This is the upper cover of a prize crane's grabber, seen from all sides through the cabinet's glass. Heights are from the top face of the coloured ring below it.
- The ring has a 111.4 mm bore and is 115.8 mm across. It lies loose; the cover stands on it and centres it.
- A steel support, 70 by 24 mm, has its top face at 41 mm. It has M3 threads 15 mm left and right of the axis to hold the cover.
- A 17.9 mm stem rises on the axis. A loose collar, 47 mm across its foot, stands round it on the cover.
- Two 7 mm screw heads, 31 mm left and right of the axis on the support, must be turned from above.
- Four flat film windows are stuck on, 42° to either side of front and rear. Each is 39 mm wide at its foot, 12 mm at its top and 29 mm high.
- Indoors, no working load. 8,000 a year.

The cover is a shell with flats, holes and a centring lip, needed 8,000 times a year, so it is moulded in ABS and painted. Walls are about 2 mm.

The top rests on the steel support, and two screws through 3.4 mm holes hold it there. The support's corners lie 37 mm from the axis, so the raised step is 80 mm across and leaves a radius of 37.7 mm inside. Below the step a cone widens from 94 to 110 mm.

Film can be bent round a cone, but it pulls at its glue and can lift at the edges, so each window gets a flat. The cone leans 13.6° and the flat only 7.5°. The flat therefore narrows from 41 mm at its foot to about 16 mm near the top, which suits the window's outline.

A lip 2.5 mm deep and 110.4 mm across drops into the ring with 0.5 mm of play all round. Holes of 7.6 mm leave the adjusting screws in reach. All of it draws from the mould along the axis.

CAD program (FreeCAD, mm):

```python
"""Turret, the upper cover. The top face of the ring below it lies at z = 28, and the front is toward -y."""

import math

import FreeCAD as App
import Part
from FreeCAD import Vector

CLEAR = {2: 2.4, 3: 3.4, 4: 4.5, 6: 6.6, 8: 8.4}  # clearance holes by thread
WALL = 2
STEP_TOP, STEP_R = 71, 40
TURRET_TOP, TURRET_TOP_R, TURRET_FOOT, TURRET_FOOT_R = 63, 47, 30, 55
WINDOW_TURNS = (42, -42, 138, -138)  # from the front
WINDOW_FOOT_R = 51
WINDOW_LEAN = 7.5
RING_TOP = 28
RING_R = 58
LIP_R = 55.2
LIP_H = 2.5
TURRET_SCREWS = [(-15, 0), (15, 0)]
YOKE_TOP = STEP_TOP - WALL
ADJUSTER_X = 31
HANGER_D = 17.9


def outline(*corners):
    """A polygon in the XZ plane; a third number rounds that corner."""
    points = [Vector(c[0], 0, c[1]) for c in corners]
    starts, ends, arcs = [], [], []
    for i, corner in enumerate(corners):
        p = points[i]
        start, end, arc = p, p, None
        if len(corner) == 3:
            radius = corner[2]
            back = (points[i - 1] - p).normalize()
            ahead = (points[(i + 1) % len(points)] - p).normalize()
            half = back.getAngle(ahead) / 2
            start = p + back * (radius / math.tan(half))
            end = p + ahead * (radius / math.tan(half))
            middle = p + (back + ahead).normalize() * (radius / math.sin(half) - radius)
            arc = Part.Arc(start, middle, end).toShape()
        starts.append(start)
        ends.append(end)
        arcs.append(arc)
    edges = []
    for i in range(len(points)):
        edges.append(Part.LineSegment(ends[i - 1], starts[i]).toShape())
        if arcs[i]:
            edges.append(arcs[i])
    return Part.Face(Part.Wire(edges))


def turned(profile):
    """The profile revolved about the z axis."""
    return profile.revolve(Vector(0, 0, 0), Vector(0, 0, 1), 360)


def holes(*sets):
    """Cylinders through the top: each set is a diameter and its places."""
    return [
        Part.makeCylinder(diameter / 2, WALL + 2, Vector(x, y, YOKE_TOP - 1))
        for diameter, places in sets
        for x, y in places
    ]


def window_plane(turn, inset=0):
    """The flat under a window: its origin in the middle of the lower edge, z outward."""
    around = App.Placement(Vector(0, 0, 0), App.Rotation(Vector(0, 0, 1), turn))
    lean = App.Placement(
        Vector(0, inset - WINDOW_FOOT_R, TURRET_FOOT),
        App.Rotation(Vector(1, 0, 0), 90 - WINDOW_LEAN),
    )
    return around * lean


def cut_windows(shape, inset=0):
    """Take away all that lies outside the window flats."""
    for turn in WINDOW_TURNS:
        outside = Part.makeBox(200, 200, 100, Vector(-100, -100, 0))
        shape = shape.cut(outside.transformed(window_plane(turn, inset).toMatrix()))
    return shape


def turret_body():
    body = turned(outline((0, TURRET_FOOT), (TURRET_FOOT_R, TURRET_FOOT), (TURRET_TOP_R, TURRET_TOP, 2.5), (STEP_R + 0.5, TURRET_TOP), (STEP_R - 0.5, STEP_TOP, 2.5), (0, STEP_TOP)))
    body = cut_windows(body)
    ring = turned(outline((0, RING_TOP - LIP_H), (LIP_R, RING_TOP - LIP_H), (LIP_R, RING_TOP), (RING_R - 0.3, RING_TOP), (RING_R - 0.5, TURRET_FOOT, 1), (0, TURRET_FOOT)))
    return body.fuse(ring).removeSplitter()


room = turned(outline((0, RING_TOP), (LIP_R - WALL - 0.1, RING_TOP), (TURRET_TOP_R - 1.6, TURRET_TOP - WALL, 1), (STEP_R - 1.4, TURRET_TOP - WALL), (STEP_R - 2.3, YOKE_TOP, 0.5), (0, YOKE_TOP)))
room = cut_windows(room, WALL)
room = room.fuse(Part.makeCylinder(LIP_R - WALL, LIP_H, Vector(0, 0, RING_TOP - LIP_H))).removeSplitter()

turret = turret_body().cut(room)
for hole in holes((HANGER_D + 0.3, [(0, 0)]), (CLEAR[3], TURRET_SCREWS), (7.6, [(-ADJUSTER_X, 0), (ADJUSTER_X, 0)])):
    turret = turret.cut(hole)

result = turret.removeSplitter()
Part.show(result)
```
